The free end of a scrubbing roller's shaft sticks out through its bearing and an end plate. Something must clamp the bearing's inner ring on the shaft and keep hair and water from the opening.

From the bearing's outer face, going outward:
- Shaft: 8 mm across, ends at 19.8 mm. An M3 screw in its end pulls on a washer 9 mm across.
- Bearing's inner ring: 12.5 mm across. The outer ring and the rubber seal between the rings stand still.
- The fixed housing's bore is 18 mm and ends at 7.5 mm; the plate's outer face is at 8 mm.

It turns with the shaft at up to 1,500 rpm. Assume 1 kN from the screw. One per machine, 2,000 a year.

Two jobs, three diameters. The neck is 11 mm across, so it presses on the 12.5 mm inner ring and not on the standing parts. At 9 mm the cap widens to 20 mm: it covers the 18 mm bore from outside and runs 1 mm clear of the plate.

That alone doesn't keep hair and water out: the housing ends at 7.5 mm, so a slit 1.5 mm wide would lead straight to the turning neck. So from 2 mm to 9 mm the cap has a collar 17 mm across. That leaves a gap of only 0.5 mm all round, 5.5 mm long, inside the bore, and the bearing's seal is there for the water that still creeps in. The first 2 mm stay at 11 mm, which keeps the collar off the standing seal.

The length is 20 mm against the shaft's 19.8 mm. That 0.2 mm makes the washer press on the cap, not on the shaft's end.

The bore is 8.1 mm and no larger, because the 9 mm washer then rests on a ring only 0.45 mm wide. That ring has 12 mm², so 1 kN gives 83 MPa, well within 6061-T6. The neck sees 23 MPa.

The cap is turned from bar in one chucking, which keeps bore and faces true, and anodised against the wet. The outer edge has a 1 mm chamfer.

CAD program (build123d, mm):

```python
"""Idler cap."""

from build123d import *

Z = Vector(0, 0, 1)


def outline(plane, corners, grow=0):
    """A polygon; a third number rounds that corner."""
    with BuildSketch(plane) as sketch:
        turn = sum(a[0] * b[1] - b[0] * a[1] for a, b in zip(corners, [*corners[1:], corners[0]]))
        Polygon(*[c[:2] for c in (corners if turn > 0 else corners[::-1])], align=None)
        for corner in corners:
            if len(corner) > 2 and corner[2]:
                fillet(sketch.vertices().sort_by_distance((*corner[:2], 0))[0], corner[2])
        if grow:
            offset(amount=grow, kind=Kind.INTERSECTION)
    return sketch.sketch


def turned(profile, mode=Mode.ADD, at=(0, 0, 0), along=Z):
    """A body of revolution from its (radius, height) outline."""
    plane = Plane(at, z_dir=along)
    return revolve(outline(Plane(at, x_dir=plane.x_dir, z_dir=-plane.y_dir), profile), Axis(at, along), mode=mode)


# neck, collar inside the housing's bore, and the wide part that covers it
CAP_PROFILE = [(4.05, 0), (5.5, 0), (5.5, 2), (8.5, 2), (8.5, 9), (10, 9), (10, 19), (9, 20), (4.05, 20)]

with BuildPart() as cap:
    turned(CAP_PROFILE)

result = cap.part
```
